This is the loose outer flange that clamps a 254 mm circular saw blade. The saw needs 600 a year.

- The blade lies against a fixed shoulder, 64 mm in diameter, on the arbor. The flange presses it from the other side.
- The arbor's end is 15.875 mm in diameter, and the flange slides on it by hand.
- A left-hand 5/8-12 nut with a 23 mm face tightens it. The full thread starts only 5.4 mm out from the blade's outer face.
- Speed is 4000 rpm. The torque is 8.8 N m, with peaks of about 21 N m, carried by friction alone.
- At full height the arbor's axis lies 48 mm below the table, and the flange must stay under it.
- The blade, 2.2 mm thick in its body, tilts up to 45 degrees about the line where its middle plane meets the table top. This turns the flange's side up towards the sliding table, whose edge is about 4 mm thick there.
- Blades are changed often, among dust and resin.

Friction carries the torque, so the flange should grip far from the axis. It touches the blade only on a ring from 48 to 64 mm in diameter; inside that, the face is set back by 1 mm. At a mean radius of 28 mm and a friction of 0.15, the 21 N m peak needs 5 kN of clamping even if only one side of the blade grips, which the nut gives easily.

The outside matches the 64 mm shoulder, so the blade is backed right out to the rim of the ring and not bent. With the blade upright, it stays 16 mm under the table top. At 45 degrees the rim's outer corner, 4.6 mm from the blade's middle plane, comes up to (16 - 4.6) x 0.707 = 8 mm below the top, which still clears the sliding table's underside by about 4 mm.

The hub's outer face stands 7 mm from the blade, so the nut meets it beyond the 5.4 mm where the thread begins. Behind the recess the hub is 6 mm thick. From there a cone thins to 3.5 mm at the rim, as the bending does. The 16 mm bore slides on freely.

It is turned from C45 and blackened. Clamping ring and bore are cut in one chucking. The bore, 6 mm long with 0.125 mm of play, would let the flange lean by over 1 degree, so it is the nut that must press the ring evenly on the blade. The hub's outer face is therefore turned in a second chucking, with the ring flat against the jaws, and is parallel to the ring within 0.02 mm.

The part in FreeCAD (millimetres):

```python
"""Arbor flange."""

import FreeCAD as App
import Part
from FreeCAD import Vector

FLANGE_D = 64


def make_arbor_flange():
    rim = Part.makeCylinder(FLANGE_D / 2, 3.5)
    taper = Part.makeCone(FLANGE_D / 2, 16, 3.5, Vector(0, 0, 3.5))
    recess = Part.makeCone(24, 23, 1)
    bore = Part.makeCylinder(8, 9, Vector(0, 0, -1))
    return rim.fuse(taper).cut(recess).cut(bore).removeSplitter()


result = make_arbor_flange()
Part.show(result)
```
